- Sets the slip torque of a friction clutch inside a camera head's drive by compressing a disc spring.
- Shaft: aluminium 7075, threaded M20 x 1.
- Spring: 40 mm outside, 20.4 bore. Its inner edge bears on this part with up to 3,100 N.
- A ball bearing begins 3.8 mm or more beyond the spring's edge.
- The gear case, fitted afterwards, has a bore of 29 mm round this part.
- It is turned on the bench while the slip is measured, then must stay put for the product's life.
- Spring and shaft turn together, so nothing rubs on it in use.
- Greased surroundings; 2,400 a year.

With only 3.8 mm before the bearing, a standard nut is too thick. This one is 3.3 mm and leaves 0.5 mm free. It is turned, threaded and parted from hexagon bar, so the spanner flats come with the stock.

Brass runs on an aluminium thread without seizing, which matters while the nut is worked to and fro under load. The countersink and the chamfered end of the shaft's thread take 0.7 mm of the nut's 3.3. With half the thread's height in contact, 3,100 N spreads over π x 20 x 2.6 / 2 = 82 mm², or 38 MPa, which brass bears easily.

The hexagon is 24 mm across flats. Its corners measure 27.7 mm and clear the 29 mm bore. The face toward the spring stays flat out to the corners, so the spring's inner edge is fully carried. The other face has its corners chamfered, and a 0.4 mm countersink at the thread. Thread locker keeps the setting.

The part in build123d (millimetres):

```python
"""Clutch nut."""

import math
from build123d import *

NUT_D = 20
NUT_AF = 24
NUT_T = 3.3
NUT_CORNERS, NUT_SINK = NUT_AF / math.cos(math.radians(30)), 0.4


def turned(profile, mode=Mode.ADD):
    """Revolves the closed profile (diameter, z) about Z."""
    revolve(Face(Wire.make_polygon([(d / 2, 0, z) for d, z in profile])), Axis.Z, mode=mode)


corner, c = NUT_CORNERS, NUT_SINK
edge = (corner - NUT_AF) / 2 * math.tan(math.radians(30))
with BuildPart() as nut:
    with BuildSketch():
        RegularPolygon(NUT_AF / 2, 6, major_radius=False)
    extrude(amount=NUT_T)
    turned([(NUT_D, 0), (corner, 0), (corner, NUT_T - edge), (NUT_AF, NUT_T), (NUT_D + 2 * c, NUT_T), (NUT_D, NUT_T - c)], Mode.INTERSECT)

result = nut.part
```
